- Closes the rear end of a handle channel in a sweeper's top, and ties the plastic cover's edge to the steel channel.
- Datum: the channel's floor, on the centreline, below the rear edge of the cover's opening.
- Channel: 100 mm wide inside, 3 mm bend radius at the floor. The floor ends 9 mm behind the datum.
- Two M3 threads in the floor, 6 mm ahead and 30 mm either side.
- Cover: its flat underside is 40 mm above the floor, behind the opening. Its rear wall is about 18 mm behind the datum.
- A 14 mm bar crosses the channel 19.2 mm ahead and 32 mm up.
- The cover must come off for service.
- Load: 50 N upward, a hand pulling at the cover.
- In plain view. 400 a year.

The cover has to come off, but no screw should show on it. So this piece is bonded under the cover and screwed to the channel's floor from inside the opening.

It is a shallow box on a foot. The front wall is 3 mm thick and level with the opening's edge, so the channel looks closed. The box is 13 mm deep and hollowed from behind. Its top gives 92 × 13 mm of bond, which carries 50 N at 0.04 MPa.

The foot is 3 mm thick and reaches 10 mm forward, with two 3.4 mm holes that a key reaches between the opening's edge and the crossing bar. At 92 mm wide the piece clears the bends in the channel's corners.

The foot is no longer because it lifts off with the cover, past the crossing bar. At 12 mm it would have only 0.2 mm to spare, less than the 0.3 mm or so by which a printed part can be out, so it could catch under the bar. At 10 mm it has 2.2 mm, and the screw heads still sit fully on it.

PA12, printed from powder, suits the hollow shape at this number without a mould.

The model, in build123d:

```python
"""Channel end. x is forward, y left, z up; the brief's datum is at (-255, 0, 587)."""

import functools
from build123d import *

CLEAR = {3: 3.4, 4: 4.5, 5: 5.5, 6: 6.6, 8: 9}  # clearance holes, ISO 273 medium
SKIN = 3  # wall of the formed covers
UPPER_TOP = 630
STEP_Z = 584
SLOT_W, SLOT_REAR = 100, -255
GLUE = 0.1
CHANNEL_T = 3
CHANNEL_REAR = -264
CUT = Mode.SUBTRACT


def grid(xs, ys):
    return [(x, y) for x in xs for y in ys]


def both(value, middle=0):
    return middle - value, middle + value


def at_x(x):
    """Sketches here read (y, z) and grow toward +x."""
    return Plane.YZ.offset(x)


def at_z(z):
    return Plane.XY.offset(z)


def slab(plane, length, width, height, at=((0, 0),), r=0, mode=Mode.ADD, draft=0):
    """Rectangles about the given middles, extruded from the plane."""
    with BuildSketch(plane) as sketch:
        with Locations(*at):
            if 2 * r >= min(length, width):
                SlotOverall(max(length, width), min(length, width), rotation=90 * (width > length))
            elif r:
                RectangleRounded(length, width, r)
            else:
                Rectangle(length, width)
    extrude(sketch.sketch, amount=height, dir=plane.z_dir, taper=draft, mode=mode)


def block(xs, ys, zs, r=0, mode=Mode.ADD):
    """A box between limits, its upright edges rounded by r."""
    slab(at_z(zs[0]), abs(xs[1] - xs[0]), abs(ys[1] - ys[0]), zs[1] - zs[0], [(sum(xs) / 2, sum(ys) / 2)], r, mode)


def boss(plane, d, height, at=((0, 0),), mode=Mode.ADD):
    with BuildSketch(plane) as sketch:
        with Locations(*at):
            Circle(d / 2)
    extrude(sketch.sketch, amount=height, dir=plane.z_dir, mode=mode)


def holes(plane, d, depth, at=((0, 0),)):
    boss(plane, d, depth, at, CUT)


CHANNEL_Z = STEP_Z + CHANNEL_T
END_SCREWS = grid((SLOT_REAR + 6,), both(30))


@functools.cache
def make_channel_end():
    half = SLOT_W / 2 - 4
    with BuildPart() as end:
        block((CHANNEL_REAR - 4, SLOT_REAR), both(half), (CHANNEL_Z, UPPER_TOP - SKIN - GLUE))
        block((SLOT_REAR, SLOT_REAR + 10), both(half), (CHANNEL_Z, CHANNEL_Z + SKIN))  # short, to lift past the crossing bar
        slab(at_x(CHANNEL_REAR - 4), 2 * half - 6, 33, 10, [(0, CHANNEL_Z + 20)], r=2, mode=CUT)
        holes(at_z(CHANNEL_Z), CLEAR[3], SKIN, END_SCREWS)
    return end.part


result = make_channel_end()
```
